At one rear corner of a warehouse robot, this panel closes an opening in the plastic skin and carries the emergency stop. Facing the corner, with x across from the button's axis and z up from the ground, the opening runs from x -103 to 73 at z 69 and from -46 to 50 at z 153. That is at the skin's outer face. The opening is cut along the robot's length, 37° off the button's axis, so at the inner face it runs from about -101 to 79 and from -42 to 55 at the same heights. The skin is 4.6 mm thick, with an outer radius of 647 mm at z 66; it leans in by 1° and curves more tightly soon past the button, toward positive x. The button sits at z 131 and fits a 22.3 mm hole; its collar is 37 mm across, its head stands 18 mm above its seat, and nothing may project from the skin. It takes hard slaps by hand. Make 800 a year.

The button must be easy to hit yet stay inside the skin, so it sits in a pocket. I put the pocket's floor 627 mm from the robot's centre. At the button's height the skin's face is at about 645.9 mm, so the whole of the 18 mm head stays at least 0.6 mm inside it.

The curved face, the pocket and the hole come out of one mould, so the panel is injection-moulded ABS with a 3 mm wall. The pocket has 2° of draft. At its mouth it is 41 mm high for the 37 mm collar, and wider than that across, for the hand.

The panel lies behind the skin and follows its inner face. It is bonded there, which leaves no screws in view. On all four sides it laps the opening by at least 8 mm, a broad band for adhesive. Toward positive x the slanting cut of the opening takes up part of the lap: the 9 mm margin of the other sides would leave only 3 to 4 mm there, too little for a joint that slaps pull on. So I set that edge 6 mm further out, which makes the lap there about 9 mm. A slap presses the button inward and pulls on that adhesive; the pocket's four walls stiffen the floor around the 22.3 mm hole.

CAD program (CadQuery, mm):

```python
"""Stop panel."""

from math import cos, radians, sin, tan
import cadquery as cq

WALL = 4.6
INSERT_WALL = 3
END_R, CORNER_R, CORNER_FROM = 647, 300, 38  # plan of an end: an arc about the centre, tighter from this angle on
SKIRT_DRAFT = 1
SKIRT_SCREW_Z = 66
PANEL_ANGLE, PANEL_LAP = 37, 9
PANEL_REACH = 6  # the edge toward +x stands this much further out, as the opening's slanting cut takes up lap there
PANEL_OUTLINE = [(-103, 69), (73, 69), (50, 153), (-46, 153)]  # across, z
POCKET_OUTLINE = [(-73, 111), (60, 111), (49, 152), (-45, 152)]
POCKET_R = 627  # from the centre to the pocket's floor
STOP_Z = 131
STOP_D = 22.3  # IEC 60947-5-1 hole for the stop


def polar(r, angle):
    return r * cos(radians(angle)), r * sin(radians(angle))


def lean(z):
    """How far the skirt's draft sets it in at height z."""
    return (z - SKIRT_SCREW_Z) * tan(radians(SKIRT_DRAFT))


def end_plan(z, inset):
    cx, cy = polar(END_R - CORNER_R, CORNER_FROM - 90)
    x, y = polar(END_R - inset, CORNER_FROM - 90)
    dx, dy = polar(CORNER_R - inset, (CORNER_FROM - 90) / 2)
    wide = cx + CORNER_R - inset
    return (
        cq.Workplane("XY", origin=(0, 0, z))
        .moveTo(-wide, cy)
        .threePointArc((-cx - dx, cy + dy), (-x, y))
        .threePointArc((0, inset - END_R), (x, y))
        .threePointArc((cx + dx, cy + dy), (wide, cy))
        .lineTo(wide, 10)
        .lineTo(-wide, 10)
        .close()
        .val()
    )


def end_body(rows):
    """The front half as its end shapes it, through rows of (z, inset)."""
    return cq.Workplane(obj=cq.Solid.makeLoft([end_plan(z, inset) for z, inset in rows], True))


def lower_face(inset):
    return end_body([(z, lean(z) + inset) for z in (25, 190)])


def rounded(points, radius, grow=0):
    outline = cq.Wire.makePolygon([cq.Vector(x, y, 0) for x, y in points], close=True)
    if grow:
        outline = outline.offset2D(grow, "intersection")[0]
    return outline.fillet2D(radius + grow, outline.Vertices())


def flared(points, radius, near, far, at, grow=0, draft=2):
    """An opening along -y that has the given outline at distance `at` and widens outward."""
    outlines = []
    for distance in (near, far):
        plane = cq.Plane.named("XZ", origin=(0, -distance, 0))
        outline = rounded(points, radius, grow + (distance - at) * tan(radians(draft)))
        outlines.append(outline.moved(cq.Location(plane)))
    return cq.Workplane(obj=cq.Solid.makeLoft(outlines, True))


def panel_back():
    """A corner panel, turned to face -y, as its back shapes it."""
    outline = [(x + PANEL_REACH * (x > 0), z) for x, z in PANEL_OUTLINE]
    return (
        flared(outline, 7, 600, 660, 640, PANEL_LAP)
        .cut(lower_face(WALL + INSERT_WALL).rotate((0, 0, 0), (0, 0, 1), -PANEL_ANGLE))
        .union(flared(POCKET_OUTLINE, 6, POCKET_R - INSERT_WALL, 650, 643, INSERT_WALL))
    )


def panel_front():
    """The air before a corner panel, with its pocket and hole."""
    hole = cq.Solid.makeCone(
        STOP_D / 2, STOP_D / 2 + 0.35, 30, cq.Vector(0, 5 - POCKET_R, STOP_Z), cq.Vector(0, -1, 0)
    )
    return (
        cq.Workplane("XY", origin=(0, -640, 110))
        .box(300, 100, 160)
        .cut(lower_face(WALL).rotate((0, 0, 0), (0, 0, 1), -PANEL_ANGLE))
        .union(flared(POCKET_OUTLINE, 6, POCKET_R, 650, 643))
        .union(cq.Workplane(obj=hole))
    )


result = panel_back().cut(panel_front())
```
